A thermal-cycler plate needs 192,000,000 of these sample wells a year, each hanging in a polycarbonate carrier whose top face is the datum: the hole is 6.2 mm across there and 6.3 mm at the underside, 1.5 mm down, where a ring 7.1 mm across, 0.5 mm high and split by a 1.2 mm slot surrounds it. Below, a hot block's pocket tapers at 17 degrees included from 6.0 mm at 8.2 mm down and ends 19.7 mm down; above, film or a cap plug for a 5.5 mm bore closes the well, neighbours sit 9 mm away, and stacked plates nest well into well every 9.2 mm. It must hold 0.25 mL without binding DNA, delay heat by 1 s at most, and take 30 N down, 15 N up and 105 °C.

Pushing in 192 million wells a year is out of the question, so each is injection moulded through its hole. Medical polypropylene suits the sample and fills thin walls, but it does not bond to polycarbonate. A 7.8 mm rim and a 7.8 mm shoulder therefore trap the carrier. The shoulder cups the ring, shrinks onto it and fills its slot, so the well neither rattles nor turns.

The cone matches the pocket, with a 0.25 mm wall for a delay of about 0.6 s. Under 30 N its top section, 3.85 mm², sees 7.8 MPa. Above 8 mm it becomes a slimmer tube, 5.34 mm across at the 5.5 mm bore below in a stack, where the cone would be 5.8 mm and jam.

The rim ends in a flat ring for the film. The gate sits on the tip, whose round runs on to the axis under a 0.3 mm floor, for a delay of about 0.9 s. A 0.15 mm pit to hide the gate's scar, under a 0.55 mm floor, would miss the 1 s: the 0.4 mm left above it takes about 1.6 s, and its edge, 0.64 mm thick, about 4 s. Without the pit, a scar of up to 0.2 mm still clears the pocket's end, 0.5 mm below the tip. The well holds 0.32 mL.

The part in build123d (millimetres):

```python
"""Well. Origin: on the axis, level with the top of the deck."""

from math import cos, radians, sin, tan
from build123d import *

PITCH = 9
HEIGHT = 20  # from the tips to the rims
DRAFT = 2
ROOT_R = 0.2
HOLE_D, DECK_T = 6.2, 1.5  # the deck is thicker where it holds the wells
COLLAR_D, COLLAR_H, COLLAR_DRAFT = 7.1, 0.5, 4  # under each hole; the well shrinks onto it and so has no play
KEY_W = 1.2  # a slot across the collar keys the well against turning
RIM_D, RIM_H, RIM_R = 7.8, 0.8, 0.1
BRIM_H = 0.4  # the rim's lower step
LAND_D = 7.2  # the raised ring that the film seals on
BORE_D = 5.5  # takes the plug of a 0.2 mL strip cap
LEAD_IN, LEAD_ANGLE = 0.5, 15
SHOULDER_D, SHOULDER_H = 7.8, 1  # cups the collar and locks the well under the deck
TUBE_D, CONE_ANGLE, CONE_H = 6, 17, 11  # the cone, carried on, is TUBE_D across at CONE_H above the tip
KNEE_H = 8  # where the cone runs into the drafted tube: so low that in a stack it hangs free in the bore below
CONE_WALL, TUBE_WALL, FLOOR = 0.25, 0.3, 0.3  # a thicker floor, or a pit for the gate, would heat too slowly
SLOPE = tan(radians(DRAFT))
DECK_Z = HEIGHT - RIM_H
HOLE_FOOT_D = HOLE_D + 2 * DECK_T * SLOPE


def collar():
    """The slotted ring under a hole. Origin: on the axis, level with the top of the deck."""
    lean = COLLAR_H * tan(radians(COLLAR_DRAFT))
    with BuildPart() as ring, Locations((0, 0, -DECK_T - COLLAR_H / 2)):
        Cone(COLLAR_D / 2 - lean, COLLAR_D / 2, COLLAR_H)
        Cone(HOLE_FOOT_D / 2 + lean, HOLE_FOOT_D / 2, COLLAR_H, mode=Mode.SUBTRACT)
        Box(PITCH, KEY_W, COLLAR_H, mode=Mode.SUBTRACT)
    return ring.part


def well_body():
    """The well as its tool forms it, before the frame's collar takes its room."""
    half = radians(CONE_ANGLE / 2)
    tip, under = -DECK_Z, -DECK_T - SHOULDER_H
    knee_r, knee = TUBE_D / 2 - (CONE_H - KNEE_H) * tan(half), tip + KNEE_H
    tip_r = (TUBE_D / 2 * cos(half) - CONE_H * sin(half)) / (1 - sin(half))
    floor_r = tip_r - (CONE_WALL - FLOOR * sin(half)) / (1 - sin(half))
    outer = (tip_r * cos(half), tip + tip_r * (1 - sin(half)))  # where the round tip runs into the cone
    inner = (floor_r * cos(half), tip + FLOOR + floor_r * (1 - sin(half)))
    mouth_r = BORE_D / 2 + LEAD_IN * tan(radians(LEAD_ANGLE))
    with BuildPart() as body:
        with BuildSketch(Plane.XZ) as section:
            with BuildLine():
                TangentArc(outer, (0, tip), tangent=(-sin(half), -cos(half)))  # the gate's scar, 0.2 at most, is left here
                Polyline(
                    outer, (knee_r, knee), (TUBE_D / 2, under),  # cone and tube
                    (SHOULDER_D / 2 - SHOULDER_H * SLOPE, under), (SHOULDER_D / 2, -DECK_T),  # shoulder
                    (HOLE_FOOT_D / 2, -DECK_T), (HOLE_D / 2, 0),  # neck
                    (RIM_D / 2, 0), (RIM_D / 2 - BRIM_H * SLOPE, BRIM_H),  # brim
                    (LAND_D / 2 + (RIM_H - BRIM_H) * SLOPE, BRIM_H), (LAND_D / 2, RIM_H), (mouth_r, RIM_H),  # sealing ring
                    (BORE_D / 2, RIM_H - LEAD_IN), (TUBE_D / 2 - TUBE_WALL, under),  # cap seat
                    (knee_r - CONE_WALL / cos(half), knee), inner,  # bore
                )
                RadiusArc(inner, (0, tip + FLOOR), floor_r)
                Line((0, tip + FLOOR), (0, tip))
            make_face()
            fillet(section.vertices().filter_by_position(Axis.Y, BRIM_H, RIM_H), RIM_R)
            fillet(section.vertices().sort_by_distance((TUBE_D / 2, under))[0], ROOT_R)
        revolve(axis=Axis.Z)
    return body.part


with BuildPart() as well:
    add(well_body())
    add(collar(), mode=Mode.SUBTRACT)

result = well.part
```
